- Closes a mower's electronics tub against water jets, and carries the controls.
- Datum: ground under the rear axle; x left, y rearward, z up.
- Tub: wall 290 × 428 mm, centred at y = −88, rim at z = 170. Outside it runs a 3.7 mm groove, floor at z = 165, with a 3 mm cord to be squeezed to 2.3.
- Fourteen screw bosses, tops at z = 172.3: x = ±153.5 at y = −264 to 88, every 88 mm; (±58, −310.5); (±52, 134.5).
- Inside: two lift gears, 39 mm across, at (0, −108) and (36, −108), up to z = 257; their bridge to z = 241, x ±87.
- On top: display, 96 × 70 mm, at z = 263, y = −124, its lead passing the roof under it at (30, −149); lidar plate at z = 250, screws at (±26, −246); M12 rain sensor at (39, 0).
- Stop flap: 5 mm trunnions at x = ±30, y = −76, z = 273. Its magnets, at (±34, −26), are sensed from inside. Two springs, 13 mm across, stand on the lid at (±12, −34) and push it up.
- Ten leads cross at y = −279 in 16 mm grommets.
- 20,000 a year.

The contents differ in height, so the lid rises in three steps, at z = 196, 250 and 263. The highest step clears the lift gears by 3 mm overhead and 1.3 mm at its rear wall, and is the display's seat; the middle one clears the bridge. Moulded PC-ABS, 3 mm thick with 1.5 to 2° of draft on the steps, is tough and needs no side action.

- A tongue, 2.8 mm wide, enters the tub's groove and ends at z = 167.3. The flange lands on the screw bosses, so the cord is always squeezed to 2.3 mm.
- The stop flap turns in two open cradles moulded on top, so no hole is needed for its hinge.
- Under the flap's magnets the wall is thinned to 2 mm. Bosses inside hold the sensors close below, and the signal passes through closed plastic.
- A cross rib under the flap stiffens the roof where hands strike it.
- The ten lead holes sit in the lowest step, in one row.

The part in CadQuery (millimetres):

```python
"""Lid."""

import math
import cadquery as cq

WALL = 3  # of the mouldings
DRAFT, PIN_DRAFT = 1, 0.55
SIDES = (1, -1)  # left, right
BOSS, PILOT, CLEAR = 8.4, 3.35, 4.6  # for 4.2 thread-forming screws
SMALL_BOSS = 6
SMALL_PILOT = 2.3


def both(*spots):
    """The spots and their twins on the right side."""
    return [(side * x, *rest) for x, *rest in spots for side in SIDES]


def lean(height, draft=DRAFT):
    return height * math.tan(math.radians(draft))


def shifted(origin, spots):
    return [(origin[0] + x, origin[1] + y) for x, y in spots]


STOP_Y = -34
STOP_FOOT = 273
STOP_HINGE = -76
TRUNNION_D = 5
CRADLE_X = 30
CRADLE_W = 4
STOP_STEMS = both((34, STOP_Y + 8))
STEM_D = 9
STOP_SPRINGS = both((12, STOP_Y))
CRADLE_SCREWS, CRADLE_TOP = both((CRADLE_X, STOP_HINGE + 7)), STOP_FOOT + TRUNNION_D / 2 + 0.2
RAIN_AT = (39, 0)
TUB_X = 145
TUB_FRONT = -302
TUB_REAR = 126
TUB_CORNER = 30
TUB_RIM = 170
FLANGE = 13
FLANGE_Z = 165
SEAL_GAP = 2.3
SEAL_GROOVE = 3.7
LID_Z = TUB_RIM + SEAL_GAP
LID_SCREWS = both((58, TUB_FRONT - 8.5), *[(TUB_X + 8.5, y) for y in (-264, -176, -88, 0, 88)], (52, TUB_REAR + 8.5))
GROMMET = 16
LID_LOW, LID_MID, LID_HIGH = 196, 250, 263
LID_MID_PLAN, LID_HIGH_PLAN = (96, -262, 16), (64, -230, -84)  # half width, front and rear
THICK_LEADS = {"lidar": 0, "camera": -22, "left steering": 66, "right steering": -66, "left front": 88, "right front": -88}  # where they pass the lid
THIN_LEADS = {"charge plus": 44, "charge minus": -44, "left bumper": 110, "right bumper": -110}
LID_LEADS = {**THICK_LEADS, **THIN_LEADS}
LID_LEAD_Y = -279
DISPLAY_Y = -124
LIDAR_PLATE_SCREWS = both((26, -246))
DISPLAY_LEAD = (30, DISPLAY_Y - 25)
STEM_SEAT = LID_MID - 1  # the stop button's stems land here
HALL_HOLES = both((11, 0))
STOP_HALLS = [(x, y - 2.4, STEM_SEAT - 6.5) for x, y in STOP_STEMS]  # by their upper faces; the magnets come from 11.3 to 6.2
STOP_SPRING = (13, 0.9)
TUB_MIDDLE = (0, (TUB_FRONT + TUB_REAR) / 2)


def level(z):
    return cq.Workplane("XY", origin=(0, 0, z))


def oblong(width, length, radius):
    return cq.Sketch().rect(width, length).vertices().fillet(radius)


def prism(plan, at, start, end, draft=0):
    """The plan drawn up from start to end; it narrows by the draft on its way."""
    return cq.Workplane("XY", origin=(*at, start)).placeSketch(plan).extrude(end - start, taper=draft)


def pegs(d, start, end, spots, draft=DRAFT):
    """Round bosses or cored holes, d across at their free ends."""
    height = abs(end - start)
    way = cq.Vector(0, 0, 1 if end > start else -1)
    cone = cq.Solid.makeCone(d / 2 + lean(height, draft), d / 2, height, cq.Vector(0, 0, 0), way)
    return level(start).pushPoints(spots).eachpoint(cone, True)


def holes(d, start, end, spots):
    return level(start).pushPoints(spots).circle(d / 2).extrude(end - start)


def cored(d, mouth, floor, spots):
    """Moulded holes, d across at their mouths."""
    return pegs(d - 2 * lean(abs(floor - mouth), PIN_DRAFT), mouth, floor, spots, PIN_DRAFT)


def tub_plan(by=0):
    return oblong(2 * (TUB_X + by), TUB_REAR - TUB_FRONT + 2 * by, TUB_CORNER + by)


def lid_body(depth):
    def tier(x, front, rear, radius, start, end, draft):
        plan = oblong(2 * (x - depth), rear - front - 2 * depth, radius - depth)
        return prism(plan, (0, (front + rear) / 2), start, end - depth, draft)

    return (
        prism(tub_plan(-5 - depth), TUB_MIDDLE, LID_Z, LID_LOW - depth, 2)
        .union(tier(*LID_MID_PLAN, 16, LID_LOW - WALL - 1, LID_MID, 1.5))
        .union(tier(*LID_HIGH_PLAN, 14, LID_MID - WALL - 1, LID_HIGH, 2))
    )


def cradles():
    """Open bearings for the stop button's trunnions."""
    front, rear = LID_HIGH_PLAN[2] - 1.5, STOP_HINGE + 4
    height = CRADLE_TOP - LID_MID
    grow = 2 * lean(height, 0.6)
    ribs = (
        level(LID_MID)
        .pushPoints(both((CRADLE_X, (front + rear) / 2)))
        .rect(CRADLE_W + grow, rear - front + grow)
        .extrude(height, taper=0.6)
    )
    r = TRUNNION_D / 2 + 0.15
    rise = CRADLE_TOP + 1 - STOP_FOOT - 0.15
    mouth = r + lean(rise, 3)
    bed = (
        cq.Workplane("YZ", origin=(-CRADLE_X - BOSS, STOP_HINGE, STOP_FOOT + 0.15))
        .moveTo(-r, 0)
        .threePointArc((0, -r), (r, 0))
        .lineTo(mouth, rise)
        .lineTo(-mouth, rise)
        .close()
        .extrude(2 * (CRADLE_X + BOSS))
    )
    return ribs.cut(bed)


halls = [at for hall in STOP_HALLS for at in shifted(hall, HALL_HOLES)]
hall_z = STOP_HALLS[0][2]
under, seal = LID_MID - WALL, FLANGE_Z + SEAL_GAP

# the tongue that presses on the seal
tongue_by = SEAL_GROOVE - 0.4
tongue = (
    cq.Workplane("XY", origin=(*TUB_MIDDLE, seal))
    .placeSketch(
        tub_plan(tongue_by - lean(LID_Z - seal)),
        tub_plan(tongue_by).moved(cq.Location(cq.Vector(0, 0, LID_Z - seal))),
    )
    .loft()
    .cut(prism(tub_plan(0.5), TUB_MIDDLE, seal, LID_Z, DRAFT))
)

spigot_d = STOP_SPRING[0] - 2 * STOP_SPRING[1] - 1.4  # rings that centre the stop springs
lid = (
    lid_body(0)
    .union(prism(tub_plan(FLANGE), TUB_MIDDLE, LID_Z, LID_Z + WALL))
    .union(tongue)
    .union(cradles())
    .union(pegs(BOSS - 0.6, LID_MID, CRADLE_TOP, CRADLE_SCREWS, PIN_DRAFT))
    .union(pegs(spigot_d, LID_MID, LID_MID + 5, STOP_SPRINGS, 4))
    .cut(pegs(spigot_d - 4, LID_MID + 5, LID_MID, STOP_SPRINGS, 4))
    .cut(lid_body(WALL))
)

# under the stop button
rib_top, rib_end = LID_MID - 1, LID_MID - 14
rib_foot = 0.9 + lean(rib_top - rib_end, 0.6)
rib = (
    cq.Workplane("YZ", origin=(WALL - LID_MID_PLAN[0], STOP_Y + 17, 0))
    .polyline([(-rib_foot, rib_top), (-0.9, rib_end), (0.9, rib_end), (rib_foot, rib_top)])
    .close()
    .extrude(2 * (LID_MID_PLAN[0] - WALL))
)
lid = (
    lid.union(rib)
    .union(pegs(BOSS, LID_MID - 1, LID_MID - 17.5, LIDAR_PLATE_SCREWS))
    .union(pegs(SMALL_BOSS, under + 1, hall_z, halls))
    .union(pegs(SMALL_BOSS, under + 1, LID_MID + 3, halls))
)

lid = (
    lid.cut(cored(PILOT, LID_MID, LID_MID - 15, LIDAR_PLATE_SCREWS))
    .cut(cored(SMALL_PILOT, hall_z, LID_MID + 1, halls))
    .cut(cored(PILOT, CRADLE_TOP, CRADLE_TOP - 16, CRADLE_SCREWS))
    .cut(cored(PILOT, under, CRADLE_TOP - 18, CRADLE_SCREWS))
    .cut(pegs(STEM_D + 3, LID_MID, STEM_SEAT, [hall[:2] for hall in STOP_HALLS], 20))
    .cut(holes(CLEAR, LID_Z, LID_Z + WALL, LID_SCREWS))
    .cut(holes(GROMMET, LID_LOW - WALL, LID_LOW, [(x, LID_LEAD_Y) for x in LID_LEADS.values()]))
    .cut(holes(12.3, under, LID_MID, [RAIN_AT]))
    .cut(prism(oblong(20, 8, 3), DISPLAY_LEAD, LID_HIGH - WALL, LID_HIGH))
)

result = lid
```
